A welding cell stands on a steel deck that is also its lifting frame. Five members tie the two side rails together and carry what is bolted on top.

- The rails are 60 x 90 mm rectangular tube, 90 mm high, with their inner faces 1440 mm apart. They lie on the shop floor.
- Deck panels, 6 mm thick, rest on rails and members alike, 90 mm above the floor.
- In use the floor helps to carry the load. During a crane lift the worst member carries 5.2 kN, taken at mid-span, between the rails alone.
- It may not sag by more than 3 mm then.
- Everything around it is welded mild steel, painted afterwards.
- 750 are needed a year.

The lift decides this piece. 5.2 kN in the middle of 1440 mm gives 5.2 x 1.44 / 4 = 1.87 kN m.

I take rectangular tube, 60 x 90 x 4 mm in S235, set on edge. Its section modulus is about 26,000 mm³, so the stress is near 70 MPa against a yield of 235, and the sag about 1.3 mm. The 90 mm height fills the space between floor and panels, so the member bears on the floor in use. It is the rails' own outside section, so one tube stock can serve both.

Each member is sawn square to 1440 mm and welded between the rails. It has no holes: whatever needs a thread gets its own pad beside it. That leaves one saw cut per end as the only work before welding.

The model, in build123d:

```python
"""Cross member, drawn standing on one sawn end at z = 0: its length runs along z, and the 90 mm that stand upright in the deck lie along y."""

from build123d import *

DECK_X = (-1330, 230)
RAIL_W, RAIL_H, RAIL_WALL, RAIL_R = 60, 90, 4, 8
CROSS_MEMBER_L = DECK_X[1] - DECK_X[0] - 2 * RAIL_W
width = RAIL_W
height = RAIL_H
wall = RAIL_WALL
radius = RAIL_R
length = CROSS_MEMBER_L

with BuildPart() as tube:
    with BuildSketch():
        RectangleRounded(width, height, radius)
        RectangleRounded(width - 2 * wall, height - 2 * wall, radius - wall, mode=Mode.SUBTRACT)
    extrude(amount=length)

result = tube.part
```
